In a floating coolant connector, a spring must hold its 110 N preload against a fixed washer without pinching the connector's flange, which has to slide 1 mm in any direction and stop there. The part that does this runs in a 27 mm bore of nickel-plated aluminium; from the washer's face at z = 0 it surrounds a stainless flange 23 across and 5.5 thick, lets a 16 mm shank out at the rear, and is pressed from behind by a spring 24 outside and 19.4 inside. When the connector is pushed home the flange drives it back 3 mm, at up to 139 N, onto a shoulder of 24.8 bore; 40,000 are made a year, and they run dry.

The answer is a cup whose rim rests on the washer, so the preload goes round the flange. It is 5.6 deep inside for the 5.5 flange, and that 0.1 keeps the flange free.

Its bore of 25 stops the flange after 1 mm all round. The rear hole is 18.5, giving the shank 1.25, so the shank never touches first. Outside, 26.85 leaves 0.15 of play in the housing.

The rim is 0.9 thick, and 0.6 at its chamfered mouth. There 110 N on 51 mm² is only 2 MPa. The floor is 1.4 thick: the spring bears on its rear face, and its outer edge lands on the shoulder.

Phosphor bronze, turned from hollow bar, slides on stainless without seizing. A nickel coat filled with PTFE replaces the grease that can't be used here.

The model, in OpenSCAD:

```openscad
// Thrust cup. Its rim takes the spring's preload past the flange, and stops the float all round.
//
// Here z counts from the connector's tip, so the washer's face lies at z = 44.5, not at 0.

$fn = 96;

BLOCK_BORE = 27;
RING_Z = 42.4;
RING_T = 1.1;
WASHER_T = 1;
FLOAT = 1;
SHANK_D = 16;
FLANGE_D = 23;
FLANGE_LAND = 1.2;
SPONGE_T = 3;
END_PLAY = 0.1;
CUP_T = 1.4;
WASHER_Z = RING_Z + RING_T;
FLANGE_FRONT = WASHER_Z + WASHER_T;
SPONGE_Z = [FLANGE_FRONT + FLANGE_LAND, FLANGE_FRONT + FLANGE_LAND + SPONGE_T + END_PLAY];
FLANGE_REAR = SPONGE_Z[1] + FLANGE_LAND;
SLIDE_D = BLOCK_BORE - 0.15;
CUP_BORE = FLANGE_D + 2 * FLOAT;
TAIL_HOLE = SHANK_D + 2 * FLOAT + 0.5;
CUP_FLOOR = FLANGE_REAR + END_PLAY;
CUP_REAR = CUP_FLOOR + CUP_T;
CUP_INSIDE = [
    [CUP_BORE / 2 + 0.3, FLANGE_FRONT],
    [CUP_BORE / 2, FLANGE_FRONT + 0.6],
    [CUP_BORE / 2, CUP_FLOOR],
    [TAIL_HOLE / 2, CUP_FLOOR],
    [TAIL_HOLE / 2, CUP_REAR]
];
profile = concat([[SLIDE_D / 2, CUP_REAR], [SLIDE_D / 2, FLANGE_FRONT]], CUP_INSIDE);

rotate_extrude()
    polygon(profile);
```
